- Core of a nylon thumb ring. It locks the ring's angle to a steel sleeve.
- Datum: outer face of the ring's boss; depths run inward.
- Ring: bore 5.14 mm to depth 2.8, then 6.0 mm.
- Sleeve: 24 radial face teeth with 60° flanks, between radii 2.0 and 2.97 mm. Half height lies at depth 3.5, crests 0.2 mm above it.
- Screw: M2, 90° countersunk head of 4.48 mm, flush with the datum.
- Twist: up to 280 N mm between sleeve and ring.
- The nylon must not lie in the screw's clamp.
- Volume: 100 a year. Sweat.

The screw has to press metal on metal, so its head seats in this hub and the hub's own teeth meet the sleeve. The nylon then lies outside the clamp.

Brass C360 turns cleanly and carries heat well, which suits an insert that is melted into the ring. A toothed mandrel holds it meanwhile, so its teeth are clocked to the ring.

The knurled part is 5.5 mm over its ridges, 0.36 mm over the bore, and 2.8 mm long. Halfway up the ridges, at 5.2 mm, its surface is π × 5.2 × 2.8 = 46 mm². Brass ridges take about half of it, so 280 N mm shears the nylon in the grooves with 280 / 2.6 / 23 = 4.7 MPa, which it bears if it fills them. Below it a 5.8 mm shoulder sits in the wider bore and gives the teeth nearly their full width.

A knurl of 5.2 mm can't be relied on to hold: 0.06 mm over the bore sinks its ridges only 0.03 mm into the nylon, and a sintered bore can stray by more. So the knurl is rolled up from 5.2 to 5.5 mm over the ridges, which sink in by 0.18 mm and still pass the 6.0 mm bore.

The countersink leaves a thin rim round the screw's head. Rolling the knurl up to 5.5 mm sinks its grooves to about 4.9 mm, where (4.9 − 4.48) / 2 = 0.21 mm is left, so the knurl is rolled before the countersink is cut. A 4 mm relief, 0.5 mm deep from the crests, keeps the middle clear, so only the teeth touch.

The model, in build123d:

```python
"""Ring hub. Knurled insert with the screw's seat and the mating teeth; origin on its outer face. It is melted into the ring on a toothed mandrel, which clocks it."""

import math
from build123d import *

M2_CLEAR = 2.4
M2_HEAD = 4.48
BOSS_END = 10.8
SLEEVE_L = 7.3
RING_SEAT = 6
HUB_D = 5.5  # over the knurl's ridges; rolled up from 5.2 before the countersink is cut
HUB_KNURL_L = 2.8
HUB_FLANGE_D = 5.8
TEETH, TOOTH_ANGLE, CREST, TEETH_BORE, TEETH_RELIEF = 24, 60, 0.2, 4, 0.3  # face teeth of sleeve and hub, 15 degrees apart


def across(x):
    return Plane.YZ.offset(x)


HUB_L = BOSS_END - SLEEVE_L
ROOT_SLOPE = math.tan(math.pi / (2 * TEETH)) / math.tan(math.radians(TOOTH_ANGLE / 2))  # the teeth's roots run to one point on the axis
ABOVE = (Align.CENTER, Align.CENTER, Align.MIN)


def tooth_gap():
    """One groove between two face teeth, along x; z = 0 is the middle of their height."""
    with BuildPart() as p:
        for r in (TEETH_BORE / 2 - 0.5, RING_SEAT / 2 + 0.5):
            depth = r * ROOT_SLOPE
            half = (depth + 2 * CREST) * math.tan(math.radians(TOOTH_ANGLE / 2))
            with BuildSketch(across(r)):
                Polygon((0, -depth), (half, 2 * CREST), (-half, 2 * CREST), align=None)
        loft(ruled=True)
    return p.part


with BuildPart() as p:
    Cylinder(HUB_D / 2, HUB_KNURL_L, align=ABOVE)
    with Locations((0, 0, HUB_KNURL_L)):
        Cylinder(HUB_FLANGE_D / 2, HUB_L + CREST - HUB_KNURL_L, align=ABOVE)
    with Locations(Rot(180, 0, 0)):
        CounterSinkHole(M2_CLEAR / 2, M2_HEAD / 2, HUB_L, 90)
    with Locations((0, 0, HUB_L - TEETH_RELIEF)):
        Cylinder(TEETH_BORE / 2, 1, align=ABOVE, mode=Mode.SUBTRACT)
    gap = tooth_gap()
    with Locations((0, 0, HUB_L)), PolarLocations(0, TEETH):
        add(gap, mode=Mode.SUBTRACT)

result = p.part
```
